A 60 GHz radar module looks out of a flat case in the palm of a fingerless glove; the part wanted is the case's outer half. The inner half is a tray 34 by 26 mm with 4 mm corners, whose rim has a tongue 0.5 mm high, 0.9 to 1.35 mm in from the outside, and outside the tongue a ridge for ultrasonic welding, 0.5 mm wide and 0.35 mm high, with its crest 0.43 mm in. Heights count from that rim, positions from the case's centre. The board, 23.4 by 22.8 mm, is centred at x = 3.7, and its upper face lies 0.1 mm below the rim; the module on it, 18.6 by 15 mm and centred at x = 3.7, y = -2.6, reaches up to 1.7 mm. A 4 mm round cable leaves through the long side at y = -13, at x = -11, with its axis at rim height. The case is worn against sweat, is never opened, and must hold the cable when it is tugged. 20,000 a year.

The radar has to see through this part, so the roof's thickness comes first. At 60 GHz the wave is 5 mm long in air and about 3 mm in ABS; a wall near half of that reflects least. I make it 1.4 mm. With the lid 3.5 mm high, 0.4 mm of air remains over the module.

Because the case is never opened, it is welded by ultrasound on the flat land outside the tongue. The tray's ridge melts against this land, and the lid sinks by 0.35 mm until it sits on the rim. A rebate 0.6 mm deep takes the tongue with 0.05 mm of play at its outer face, and locates the lid.

Four ledges reach down to rim height and keep the board from lifting by more than 0.1 mm. The wall's half-round notch is 3.7 mm for the 4 mm cable, so it seals on the jacket. Behind it two ribs close to 3.3 mm and take the tug. The lid is injection moulded, parted at its rim.

The model, in CadQuery:

```python
"""Sensor lid. Welded on against sweat. Its wall is half a wave thick at 60 GHz, so the radar looks through it."""

import math
import cadquery as cq

DRAFT = 1
SENSOR_L = 34
SENSOR_W = 26
SENSOR_H = 7
SENSOR_R = 4
SENSOR_WALL = 1.4
SENSOR_LIP = 0.5
TONGUE_PLAY = 0.05
SENSOR_BOARD, SENSOR_BOARD_T, SENSOR_BOARD_X, SENSOR_BOARD_Z, LEDGE_PITCH = (23.4, 22.8), 0.8, 3.7, 2.6, 20.4
CABLE_NOTCH_X = -11
CABLE_SEAL_D = 3.7
CABLE_GRIP_D = 3.3
CABLE_GRIPS = (-8.5, -4.5)


def tan(degrees):
    return math.tan(math.radians(degrees))


def drafted(length, width, radius, low, high, draft=DRAFT):
    """A rounded block that narrows from z = low toward z = high."""
    inset = abs(high - low) * tan(draft)
    sections = [
        cq.Sketch().rect(length - 2 * less, width - 2 * less).vertices().fillet(radius).moved(cq.Location((0, 0, z)))
        for z, less in ((low, 0), (high, inset))
    ]
    return cq.Workplane("XY").placeSketch(*sections).loft(ruled=True)


def tray(length, width, height, radius, wall, edge):
    """An open moulded shell: rim on z = 0, floor at z = height."""
    outside = drafted(length, width, radius, 0, height).edges(">Z").fillet(edge)
    inside = drafted(length - 2 * wall, width - 2 * wall, radius - wall, 0, height - wall)
    return outside.cut(inside.edges(">Z").fillet(max(edge - wall, 0.4)))


def cable_notch():
    """The wall seals on the cable's jacket, and two ribs behind it grip the cable."""
    inside = SENSOR_WALL + 0.5 - SENSOR_W / 2
    steps = [(CABLE_SEAL_D / 2, -SENSOR_W / 2 - 0.5), (CABLE_SEAL_D / 2, inside), (CABLE_GRIP_D / 2, inside), (CABLE_GRIP_D / 2, 0)]
    return (
        cq.Workplane("XY", origin=(CABLE_NOTCH_X, 0, 0))
        .polyline([(0, steps[0][1]), *steps, (0, 0)])
        .close()
        .revolve(360, (0, 0, 0), (0, 1, 0))
    )


def sensor_lip(grow=0):
    """The tongue that locates the halves of the sensor's case, or the rebate that takes it."""
    inset = SENSOR_WALL - SENSOR_LIP - grow
    return drafted(SENSOR_L - 2 * inset, SENSOR_W - 2 * inset, SENSOR_R - inset, 0, SENSOR_LIP + 2 * grow)


def sensor_half(ledge):
    """The upper half of the sensor's case, with its parting on z = 0; four ledges reach to the board."""
    floor, bay = SENSOR_H / 2 - SENSOR_WALL + 0.1, (1 - SENSOR_L / 2, SENSOR_BOARD_X - SENSOR_BOARD[0] / 2 - 0.2)
    half = tray(SENSOR_L, SENSOR_W, SENSOR_H / 2, SENSOR_R, SENSOR_WALL, 1.8)
    post = drafted(1.3, 4, 0.2, floor, ledge - SENSOR_H / 2)
    for x in (SENSOR_BOARD_X - LEDGE_PITCH / 2, SENSOR_BOARD_X + LEDGE_PITCH / 2):
        for y in (3 - SENSOR_W / 2, SENSOR_W / 2 - 3):
            half = half.union(post.translate((x, y, 0)))
    rib = drafted(bay[1] - bay[0], 1.1, 0.2, floor, 0)
    for y in CABLE_GRIPS:
        half = half.union(rib.translate((sum(bay) / 2, y, 0)))
    return half


rebate = sensor_lip(TONGUE_PLAY).cut(
    drafted(SENSOR_L - 2 * SENSOR_WALL - 0.4, SENSOR_W - 2 * SENSOR_WALL - 0.4, SENSOR_R - SENSOR_WALL, 1, 0)
)

result = sensor_half(SENSOR_BOARD_Z + SENSOR_BOARD_T + 0.1).cut(rebate).cut(cable_notch())
```
